The mower's dock has one outdoor push key, which works a switch on a board deep below it. 20,000 a year.

Take the key's upright axis, with z = 0 where it meets the cover's outer skin. The skin is curved and slopes about 25 degrees there. The key is glued into a bed 1.4 mm below the skin, inside a round opening of 23.6 mm in the surrounding lens, whose face stands 0.4 mm above the skin. Under it the cover has a hole of about 19 mm.

A steel rod, 4 mm thick and 28 mm long, passes the push on. The key must carry this rod with its top at z = -3, so that its foot hangs 0.3 mm over the switch. A guide tube for the rod begins at z = -12. The full press is about 0.6 mm.

The key must keep water out, return by itself and be found by touch.

One piece of rubber can be key, return spring and seal, so nothing needs to slide through the skin. EPDM stands sun, rain and frost. It is pressed in a heated mould.

The disc is 23 mm across, which leaves 0.3 mm all round in the lens. It overlaps the 19 mm hole by about 2 mm, and this ring is glued down. The disc follows the cover's curve, 2.1 mm thick, and stands 0.8 mm above the skin. That is 0.4 mm above the lens around it, a step that a finger still finds.

In the middle a hub of 7.6 mm reaches down to z = -9, 3 mm clear of the guide tube. Its blind hole is 3.8 mm wide, so it grips the 4 mm rod, and it ends at z = -3, which sets the rod's height. Between hub and hole edge about 5.6 mm of rubber is free to flex, ample for a press of 0.6 mm. The hub widens slightly upward, so it leaves the mould.

CAD program (CadQuery, mm):

```python
"""Tower key. A rubber diaphragm over the cover's hole; its hub grips a steel rod, which stands over the board's switch.

It is drawn in the dock's frame: the key's axis stands at x = 0, y = 102, and the brief's z = 0 is z = 260 here."""

import cadquery as cq

DRAFT = 0.02  # 1.15 degrees
BOARD_T, KEY_STEM_Z = 1.6, 5.35  # a key's stem ends 0.3 over its switch
CORE_TOP = 216
COVER_PROFILE = [(0, 0, 33, 0), (15, 105, 34, 0), (32, 175, 32, 0), (46, 212, 28, 2), (68, 242, 17, 7), (102, 260, 6, 7), (150, 278, 0, 6), (230, 306, 0, 6)]  # y, z; how far the sides fall back and down
TOWER_KEY_AT, TOWER_KEY_D = (0, 102), 23
KEY_ROD = (4, 28)
KEY_HUB_Z = 251
DOCK_BOARD_Z = CORE_TOP + 6


def grown(points, grow):
    """The corners (x, y) of an anticlockwise outline, moved outward."""
    spots, out = [cq.Vector(p[0], p[1]) for p in points], []
    for a, p, b in zip(spots[-1:] + spots, spots, spots[1:] + spots[:1]):
        m, n = ((v - u).normalized().cross(cq.Vector(0, 0, 1)) for u, v in ((a, p), (p, b)))
        q = p + (m + n) * (grow / (1 + m.dot(n)))
        out.append((q.x, q.y))
    return out


def cover_body(inset=0):
    """The cover's bowed front and top."""
    sections = []
    for x in (-140, -70, 0, 70, 140):
        bow = (x / 110) ** 2
        line = [(y + back * bow, z - down * bow) for y, z, back, down in COVER_PROFILE]
        line = grown([(300, line[-1][1] + 25), *line[::-1], (line[0][0] - 10, -80), (300, -80)], -inset)[1:-2]
        section = (
            cq.Workplane("YZ", origin=(x, 0, 0))
            .spline(line, parameters=[0, 85, 136, 175, 213, 253, 325, 430])
            .lineTo(line[-1][0], -20)
            .lineTo(260, -20)
            .lineTo(260, line[0][1])
            .close()
        )
        sections.append(section.val())
    return cq.Workplane(obj=cq.Solid.makeLoft(sections))


KEY_ROD_FOOT = DOCK_BOARD_Z + BOARD_T + KEY_STEM_Z

d, length = KEY_ROD
hub_r, hub_h = (d + 3.6) / 2, 275 - KEY_HUB_Z
hub = cq.Workplane(obj=cq.Solid.makeCone(hub_r, hub_r + DRAFT * hub_h, hub_h, cq.Vector(*TOWER_KEY_AT, KEY_HUB_Z)))
rod_hole = (
    cq.Workplane("XY", origin=(*TOWER_KEY_AT, KEY_HUB_Z - 1))
    .circle((d - 0.2) / 2)
    .extrude(KEY_ROD_FOOT + length - (KEY_HUB_Z - 1))
)

key = (
    cq.Workplane("XY", origin=(*TOWER_KEY_AT, 225))
    .circle(TOWER_KEY_D / 2)
    .extrude(50)
    .intersect(cover_body(-0.8))
    .cut(cover_body(1.3).cut(hub))
    .cut(rod_hole)
)

result = key
```
